Spins in the fixed core of a drone motor and carries the rotor above it. Heights are from the motor's mounting face.

- Two bearings with 4 mm bores, at 1.5 to 5.5 mm and 14 to 18 mm. The shaft must slide into them by hand.
- Below the lower bearing: a 0.5 mm washer and room 17 mm wide, then an 8 mm hole under the mounting face.
- Above the upper bearing: a wave washer, 6 mm outside, that gives 6 N at 0.7 mm high.
- Rotor bell: a 3.97 mm hole from 19.7 to 24 mm, with a recess below it 7 mm wide and 1.2 mm deep.
- Propeller hub: 3 mm thick on the bell, centred by a 4.1 mm hole.
- 23 N upward thrust; 1.2 N m bending above the upper bearing; 6,000 rpm.
- Outdoors; 800 a year.

Bending of 1.2 N m on a 4 mm shaft gives about 190 MPa, reversing as it turns, and the bearing seats must not wear. Stainless 420 suits both: it is turned soft, hardened to 50 HRC, then ground.

The diameter is 3.99 mm on both sides of the collar. That slides in the bearings yet is 0.02 mm larger than the bell's hole, so one ground size serves both fits.

A 6 × 1 mm collar from 18.7 to 19.7 mm has two uses. The bell is pressed down to its top face, and the wave washer pushes on its underside, 0.7 mm above the bearing.

Thrust pulls the shaft upward, so it is held from below. A groove 3.2 mm in diameter and 0.7 mm wide takes a clip under the washer. The groove lies below both bearings, where there is no bending. The top end reaches 28 mm, through the hub's full 3 mm, to centre the propeller.

The part in CadQuery (millimetres):

```python
"""Motor shaft."""

import cadquery as cq

BREAK = 0.3  # edge break and lead-in chamfer
POST_H = 18
CLIP_ROOM = (17, 1.5)
SHAFT_D = 3.99
SHAFT_Z = (-0.8, 28)
SHAFT_COLLAR = (6, 1)
WAVE_GAP = 0.7
WASHER_T = 0.5
CLIP_T = 0.6
CLIP_GROOVE_D = 3.2
CLIP_GROOVE_W = 0.7
CLIP_Z = CLIP_ROOM[1] - WASHER_T - CLIP_T
SHAFT_COLLAR_Z = (POST_H + WAVE_GAP, POST_H + WAVE_GAP + SHAFT_COLLAR[1])


def ring(bore, outside, height):
    return cq.Workplane("XY").circle(outside / 2).circle(bore / 2).extrude(height)


shaft = (
    cq.Workplane("XY", origin=(0, 0, SHAFT_Z[0]))
    .circle(SHAFT_D / 2)
    .extrude(SHAFT_Z[1] - SHAFT_Z[0])
    .edges("%CIRCLE")
    .chamfer(BREAK)
)
collar = (
    cq.Workplane("XY", origin=(0, 0, SHAFT_COLLAR_Z[0]))
    .circle(SHAFT_COLLAR[0] / 2)
    .extrude(SHAFT_COLLAR[1])
)
clip_groove = ring(CLIP_GROOVE_D, 2 * SHAFT_D, CLIP_GROOVE_W).translate((0, 0, CLIP_Z))

result = shaft.union(collar).cut(clip_groove)
```
